- Carries torque into the last stage of a robot's two wheel drives and of its roller drive. The same part is used in all three.
- Runs on a 2.0 mm steel pin between bosses 10.2 mm apart. Datum: the input-side boss.
- Input teeth: module 0.5. In the wheel drive a 12-tooth pinion 18 mm away, in the roller drive a 20-tooth one 20 mm away. Both have shift +0.3; the first covers 0.2 to 4.7 mm, the second 0.2 to 7.7 mm.
- Output teeth: module 0.8. They drive 44 teeth at 22.8 mm or 30 teeth at 17.2 mm, shift -0.3, from 4.2 to 9.7 mm.
- In the wheel drive another gear, 22.7 mm across, turns beside the output teeth on an axis 18 mm away.
- All mating gears are acetal; 20 degree teeth.
- Peak torque 0.103 N m in the wheel drive; 2,650 rpm in the roller drive.
- 150,000 a year.

Both inputs ask for the same wheel: 2 x 18 / 0.5 - 12 and 2 x 20 / 0.5 - 20 each give 60 teeth. Both outputs give 13 teeth at module 0.8. One moulded cluster therefore serves three gearboxes.

All its partners are acetal, so this gear is PA6, to avoid like running on like. The peak puts 0.103 N m / 5.2 mm = 20 N on an output tooth. Over 5.5 mm of contact that is about 15 MPa.

The 13 teeth have a shift of +0.3 against undercut, which brings their tips to a radius of 6.24 mm. The neighbouring gear leaves 18 - 11.35 = 6.65 mm, so 0.4 mm stays free.

The wheel is 3.5 mm wide, which ends it before the output gear's teeth begin. The full length of 9.8 mm leaves 0.4 mm of end play. A 1.7 mm recess thins the wheel to a 1.8 mm web and hides the gate. The bore is 2.12 mm.

The model, in FreeCAD:

```python
"""Second gear. z = 0 is its input-side face, nominally 0.2 mm from the input-side boss; z points to the output end."""

import math
import FreeCAD as App
import Part
from FreeCAD import Vector

THIN = 1.8
PIN_RUN = 2.12
SECOND_WHEEL = (0.5, 60)
SECOND_PINION = (0.8, 13)
SECOND_W = 3.5
SHIFT = 0.3  # profile shift: plus on pinions, minus on wheels


def polar(r, angle):
    return Vector(r * math.cos(math.radians(angle)), r * math.sin(math.radians(angle)), 0)


def teeth(gear, shift):
    """A 20 degree involute outline with a tooth on +x, thinned a tenth of a module for backlash."""
    module, count = gear
    pitch, pressure = module * count / 2, math.radians(20)
    base, tip, root = pitch * math.cos(pressure), pitch + module * (1 + shift), pitch - module * (1.25 - shift)
    foot = base if base > root + 0.1 else root

    def half(r):
        roll = math.acos(min(1, base / r))
        return math.degrees((math.pi / 2 + 2 * shift * math.tan(pressure) - 0.1) / count + math.tan(pressure) - pressure - math.tan(roll) + roll)

    edges, radii = [], (foot, (foot + tip) / 2, tip)
    for k in range(count):
        turn = 360 * k / count
        rise = [polar(r, turn - half(r)) for r in radii]
        fall = [polar(r, turn + half(r)) for r in reversed(radii)]
        start, end = turn + half(foot), turn + 360 / count - half(foot)
        gap = [fall[-1]]
        if foot > root:
            gap += [polar(root, start), polar(root, end)]
        gap.append(polar(foot, end))
        edges += [Part.Arc(*rise).toShape(), Part.makeLine(rise[-1], fall[0]), Part.Arc(*fall).toShape()]
        edges += [Part.makeLine(a, b) for a, b in zip(gap, gap[1:])]
    return Part.Face(Part.Wire(edges))


def gear_wheel(gear, width, hub_d, web=THIN):
    """A toothed rim on a web, with a hub as wide as the rim. It is cored out from the face at z = 0."""
    blank = teeth(gear, -SHIFT).extrude(Vector(0, 0, width))
    rim, floor = gear[0] * (gear[1] / 2 - 1.25 - SHIFT) - 1.5, width - web
    hub = Part.makeCone(hub_d / 2, hub_d / 2 + 0.2, floor)
    core = Part.makeCone(rim, rim - 0.2, floor).cut(hub)
    return blank.cut(core)


wheel = SECOND_WHEEL
wheel_w = SECOND_W
pinion = SECOND_PINION
length = 9.8
lead = 0.3  # lead-in chamfer at the mouth of the bore

gear = gear_wheel(wheel, wheel_w, 5)
pinion_teeth = teeth(pinion, SHIFT).extrude(Vector(0, 0, length - wheel_w))
pinion_teeth.translate(Vector(0, 0, wheel_w))
gear = gear.fuse(pinion_teeth).removeSplitter()

gear = gear.cut(Part.makeCylinder(PIN_RUN / 2, length))
gear = gear.cut(Part.makeCone(PIN_RUN / 2, PIN_RUN / 2 + lead, lead, Vector(0, 0, length - lead)))

result = gear
Part.show(result)
```
